The side table of a camping chair is a 4 mm board held on three edges by a bent aluminium extrusion, 26 mm high, whose groove takes the board. This part closes the fourth edge, next to the chair. Measured from the table's hinge axis, the board's underside is 8.6 mm up, its edge 37 mm out and the extrusion's top 14.5 mm up. The extrusion's side lips leave 385 mm between them. Behind the rail stand two brackets, their faces 36 mm out, with M4 threads at axis height and 340 mm apart. The rail may have to carry 50 N at its middle, and rain runs over it. Yearly need: 60,000.

The groove, the height and the look all have to carry on from the other three edges. The cheapest way is a straight length of the same 6063-T6 extrusion, which needs no second die. It is sawn to 383.8 mm, 0.6 mm short of the lips at each end, then drilled and powder coated.

The groove is 4.6 mm high for the 4 mm board, and the upper lip covers 4 mm of the board's edge. The web is 2 mm thick, with four grooves 0.5 mm deep along its outer face and a bead at top and bottom.

Two 4.5 mm holes, 340 mm apart, take the M4 screws with some play for the brackets. Between them 50 N bends the rail with 50 x 340 / 4 = 4.3 Nm. Even a plain web of 1.5 x 26 mm would see only 25 MPa, so the section is set by the board and not by strength.

The part in CadQuery (millimetres):

```python
"""Table rail. x runs toward the board from the web's grooved face, 34 mm out from the hinge axis; z = 0 is at the axis's height."""

import cadquery as cq

TUBE = 25
DEPTH = 460
SCREW_HOLE = 4.5
RIM_H, RIM_WEB, RIM_LIP, RIM_WALL, RIM_BEAD = 26, 2, 7, 1.3, 0.8
RIM_UP = 1.5  # the extrusion's middle above the screws, for the brackets to pass under the groove's lower lip
RIB_PITCH, RIB_GROOVE, RIB_DEEP = 4, 1.5, 0.5
TOP_T = 4
TOP_PLAY = 0.6
RAIL_SCREW_Y = 170
PLATE = 2
HINGE_SPACER = 16
TABLE_Y = DEPTH / 2 - TUBE / 2 - HINGE_SPACER - PLATE  # half the table's depth
TOP_Z = RIM_UP + RIM_H / 2 - RIM_WALL - TOP_PLAY - TOP_T


def rim_section():
    """Corners of the extrusion (inward, up): beads and ribs outside, a groove for the top inside."""
    top, shelf = RIM_H / 2, TOP_Z - RIM_UP
    ribs = [(x, (k - 1.5) * RIB_PITCH + e * RIB_GROOVE / 2) for k in range(4) for x, e in ((0, -1), (RIB_DEEP, -1), (RIB_DEEP, 1), (0, 1))]
    bead = [(0, top - 3), (-RIM_BEAD, top - 2.5), (-RIM_BEAD, top), (RIM_LIP, top), (RIM_LIP, top - RIM_WALL), (RIM_WEB, top - RIM_WALL)]
    ledge = [(RIM_WEB, shelf), (RIM_LIP, shelf), (RIM_LIP, shelf - RIM_WALL), (RIM_WEB, shelf - RIM_WALL)]
    return [(x, z + RIM_UP) for x, z in ribs + bead + ledge + [(x, -z) for x, z in bead[::-1]]]


RAIL_L = 2 * (TABLE_Y - RIM_LIP - TOP_PLAY)

screw_holes = (
    cq.Workplane("YZ")
    .pushPoints([(-RAIL_SCREW_Y, 0), (RAIL_SCREW_Y, 0)])
    .circle(SCREW_HOLE / 2)
    .extrude(RIM_LIP, both=True)
)

rail = (
    cq.Workplane("XZ")
    .polyline(rim_section())
    .close()
    .extrude(RAIL_L / 2, both=True)
    .cut(screw_holes)
)

result = rail
```
